An underwater robot needs about 0.2 kg of weight high up on each side, in steps of roughly 0.1 kg so that the trim can be corrected. On each side two posts of 6.4 mm hang from the upper housing, 56 mm apart, ready for 2.9 x 13 mm thread-forming screws from below; their holes are 9 mm deep. From the midpoint between the posts there is room for 43 mm either way along their line and 27 mm to each side. The weights lie in chlorinated water, and we need 80,000 steps' worth a year.

Steps of 0.1 kg suggest plates that stack, two on each side, all alike. A plate of 84 x 48 x 3.04 mm in stainless 304 weighs 12.0 cm³ x 7.9 = 95 g, so a pair gives 0.19 kg. Taking one out makes the robot 0.8 N lighter in the water.

Being flat, the stack is only 6.1 mm high and keeps its weight close under the housing. Of the 13 mm screw, 6.9 mm are left to hold in the post. With one plate taken out, it would reach 10.0 mm into the 9 mm hole and bottom before it clamps. A single plate therefore needs 2.9 x 9.5 mm screws, of which 6.5 mm hold.

The two holes are 3.7 mm and lie 56 mm apart. The corners have 8 mm radii. One compound die cuts holes and outline together, which suits 80,000 a year. Stainless needs no coating that could chip; 304 may stain in chlorinated water, which I accept on a hidden part.

CAD program (FreeCAD, mm):

```python
"""Ballast."""

import FreeCAD as App
import Part
from FreeCAD import Vector

SIDES = (-1, 1)  # the holes lie on either side of the plate's middle
BALLAST = (84, 48, 3.04)
BALLAST_CORNER_R = 8
BALLAST_HOLES = 28
BALLAST_HOLE_D = 3.7


def make_ballast():
    """Trims the robot; the plates are stacked under the upper housing, two on each side."""
    length, width, thickness = BALLAST
    plate = Part.makeBox(length, width, thickness, Vector(-length / 2, -width / 2, 0))
    corners = [
        e for e in plate.Edges
        if e.BoundBox.ZLength > thickness / 2
    ]
    plate = plate.makeFillet(BALLAST_CORNER_R, corners)
    holes = [
        Part.makeCylinder(BALLAST_HOLE_D / 2, thickness + 2, Vector(s * BALLAST_HOLES, 0, -1))
        for s in SIDES
    ]
    return plate.cut(holes)


result = make_ballast()
Part.show(result)
```
